A 25 mm brass ball for shaping large petals needs a shank that carries it and brings it heat from an electric iron.

- Iron: 200 °C, takes a 6 mm round shank 20 mm deep, with a side screw.
- Ball: stores 26 J/K and must reach 150 °C within five minutes. It has a flat seat 6 mm across and an M4 hole with 7.25 mm of full thread and a mouth of 4.2 mm. Its centre is 12.1 mm above the seat. It is tightened to 0.6 N m.
- Load: 30 N on the ball, along or across. The seat must stay closed.
- Storage: the foot stands on a flat floor, in a 6.2 mm sleeve whose rim is 23.5 mm above it. Fingers need at least 25 mm between rim and ball.

One per set, 150 sets a year.

Heat decides the material. With 32 mm outside the iron, brass has 9.8 K/W and needs about 5.5 minutes even without losses. Half-hard tellurium copper has 3.2 K/W and needs about 2, so the stem is turned from 6 mm copper rod.

It is 52 mm long to the shoulder, which leaves 28.5 mm for fingers. The shoulder is square, with its edge broken by 0.15 mm, because it carries the push and passes the heat.

The M4 stud is 6 mm long. A relief 3 mm across and 1.2 mm wide lets the thread finish clear of the shoulder, so the ball seats fully. Tightening gives about 750 N, or 106 MPa of tension in the relief. That keeps the seat closed up to about 0.82 N m, against 30 x 12.1 = 0.36 N m from the push. Chamfers lead in the foot and the thread.

The part in CadQuery (millimetres):

```python
"""Long stem."""

import cadquery as cq

SHANK_D = 6  # drawn rod, h9, for the 6 mm socket of a flower iron
FOOT_CHAMFER = 0.5
M4 = {"d": 4, "pitch": 0.7, "drill": 3.3, "stud": 6, "relief_d": 3}
RELIEF_W = 1.2
SEAM = 0.15  # broken edge of a stem's shoulder
LONG_STEM = {"length": 52, "thread": M4}


def shank(length):
    return (
        cq.Workplane("XY")
        .circle(SHANK_D / 2)
        .extrude(length)
        .faces("<Z")
        .chamfer(FOOT_CHAMFER)
    )


size = LONG_STEM

thread = size["thread"]
piece = (
    shank(size["length"])
    .faces(">Z")
    .chamfer(SEAM)
    .faces(">Z")
    .workplane()
    .circle(thread["relief_d"] / 2)
    .extrude(RELIEF_W)
    .faces(">Z")
    .workplane()
    .circle(thread["d"] / 2)
    .extrude(thread["stud"] - RELIEF_W)
    .faces(">Z")
    .chamfer((thread["d"] - thread["relief_d"]) / 2)
)

result = piece
```
